Behind a robot's elbow hangs a wire feeder weighing 150 N, and this part carries it. Zero is the elbow joint's axis on the elbow's flat side face. Three M8 threads lie there at 68 mm radius, at 4°, 38° and 72° from the rearward direction. The elbow's motor stands on the same face, 80 mm square and centred on the axis. The feeder's floor is level, 122 mm above the axis; its four M6 screws sit 188 and 232 mm back, and 34 and 64 mm out from the face. Its centre of mass lies about 260 mm back and 190 mm up. Starts and stops of the robot's base push it sideways with up to about 200 N. A rubber grommet for a 34 mm hole goes 180 mm back and 68 mm up. Weld spatter falls on it. Make 400 a year.

The weight acts close to the plane of the elbow's face, where a plate on edge is very stiff. The sideways jolts decide the thickness. In the neck, 98 mm back, 200 N × 162 mm on 75 × 10² / 6 = 1,250 mm³ gives 26 MPa, and the feeder's height above the neck adds 200 × 135 × 3 / (75 × 10²) = 11 MPa of twist. That is low for S235, and 10 mm also keeps the feeder from swaying.

One plate with a single bend makes both the arm and the shelf, so no weld sits at the loaded corner. The bend radius is 12 mm. The shelf reaches 78 mm out from the elbow's face and has four M6 threads through its full 10 mm.

The shelf starts 145 mm back, ahead of the grommet's eye, and its inside corner is rounded. The eye's edge is only 15 mm from the bend, so all holes are drilled after bending; cut before, the eye could be pulled out of round. Powder coating finishes it.

CAD program (FreeCAD, mm):

```python
"""Feeder bracket. x runs back, y up and z out from the elbow's face, which is z = 0; the elbow joint's axis lies at y = -200.
J3_MOTOR_Y and the second numbers of SHELF_SPOTS run the other way from z, and count from 12 behind the face."""

import math
import FreeCAD as App
import Part
from FreeCAD import Vector

ELBOW_OFFSET = 200
CLEAR = {3: 3.4, 4: 4.5, 5: 5.5, 6: 6.6, 8: 9, 10: 11, 12: 13.5, 16: 18}


def polar(r, angle):
    return r * math.cos(math.radians(angle)), r * math.sin(math.radians(angle))


def outline(points, thickness):
    """A plate through points; a third number rounds that corner."""
    corners = [Vector(p[0], p[1], 0) for p in points]
    plate = Part.Face(Part.makePolygon(corners + corners[:1])).extrude(Vector(0, 0, thickness))
    for p in points:
        if len(p) > 2:
            middle = Vector(p[0], p[1], thickness / 2)
            plate = plate.makeFillet(p[2], [e for e in plate.Edges if e.CenterOfMass.distanceToPoint(middle) < 0.001])
    return plate


def about(centre, spots):
    return [(centre[0] + u, centre[1] + v) for u, v in spots]


J3_AT = (0, -ELBOW_OFFSET)
J3_MOTOR_Y = -12
FEEDER_SPOTS = about(J3_AT, [polar(68, angle) for angle in (4, 38, 72)])
FEEDER_Z = (-78, 75)
FEEDER_PLATE_T = 10
FEEDER_PLATE_R = 12
FEEDER_SHELF_X, FEEDER_SHELF_W = (145, 250), 78  # the shelf starts well ahead of the eye, and its inside corner is rounded
SHELF_SPOTS = [(x, y) for x in (188, 232) for y in (-46, -76)]
EYE_AT, EYE_D = (180, -132), 34


def feeder_plate(start):
    """The flat part, up to the start of the bend."""
    (x0, x1), edge = FEEDER_SHELF_X, start - 8
    shape = [(6, -154, 5), (44, -154, 3), (44, -190, 6), (56, -210, 6), (80, -210, 8), (98, -183, 15), (182, -181, 15), (x1, edge, 6), (x1, start), (x0, start), (x0, edge, 6), (70, edge, 30), (6, -122, 8)]
    return outline(shape, FEEDER_PLATE_T)


def feeder_shelf(start):
    """The bend and the shelf that stands on it."""
    x0, x1 = FEEDER_SHELF_X
    inner, outer = FEEDER_PLATE_R, FEEDER_PLATE_R + FEEDER_PLATE_T

    def bend_point(r, angle):
        u, v = polar(r, angle)
        return Vector(x0, start + u, outer + v)

    def bend_arc(r):
        return Part.Arc(bend_point(r, -90), bend_point(r, -45), bend_point(r, 0)).toShape()

    top_outer = Vector(x0, start + outer, FEEDER_SHELF_W)
    top_inner = Vector(x0, start + inner, FEEDER_SHELF_W)
    profile = Part.Wire([
        bend_arc(outer),
        Part.makeLine(bend_point(outer, 0), top_outer),
        Part.makeLine(top_outer, top_inner),
        Part.makeLine(top_inner, bend_point(inner, 0)),
        bend_arc(inner),
        Part.makeLine(bend_point(inner, -90), bend_point(outer, -90)),
    ])
    shelf = Part.Face(profile).extrude(Vector(x1 - x0, 0, 0))
    corners = [e for e in shelf.Edges if e.CenterOfMass.z > FEEDER_SHELF_W - 0.001 and e.Length < FEEDER_PLATE_T + 0.001]
    return shelf.makeFillet(8, corners)


start = FEEDER_Z[0] - FEEDER_PLATE_T - FEEDER_PLATE_R
piece = feeder_plate(start).fuse(feeder_shelf(start)).removeSplitter()

holes = [Part.makeCylinder(6 / 2, FEEDER_PLATE_T, Vector(x, FEEDER_Z[0], J3_MOTOR_Y - y), Vector(0, -1, 0)) for x, y in SHELF_SPOTS]
for d, spots in ((CLEAR[8], FEEDER_SPOTS), (EYE_D, [EYE_AT])):
    holes += [Part.makeCylinder(d / 2, FEEDER_PLATE_T, Vector(x, y, 0)) for x, y in spots]

result = piece.cut(holes)
Part.show(result)
```
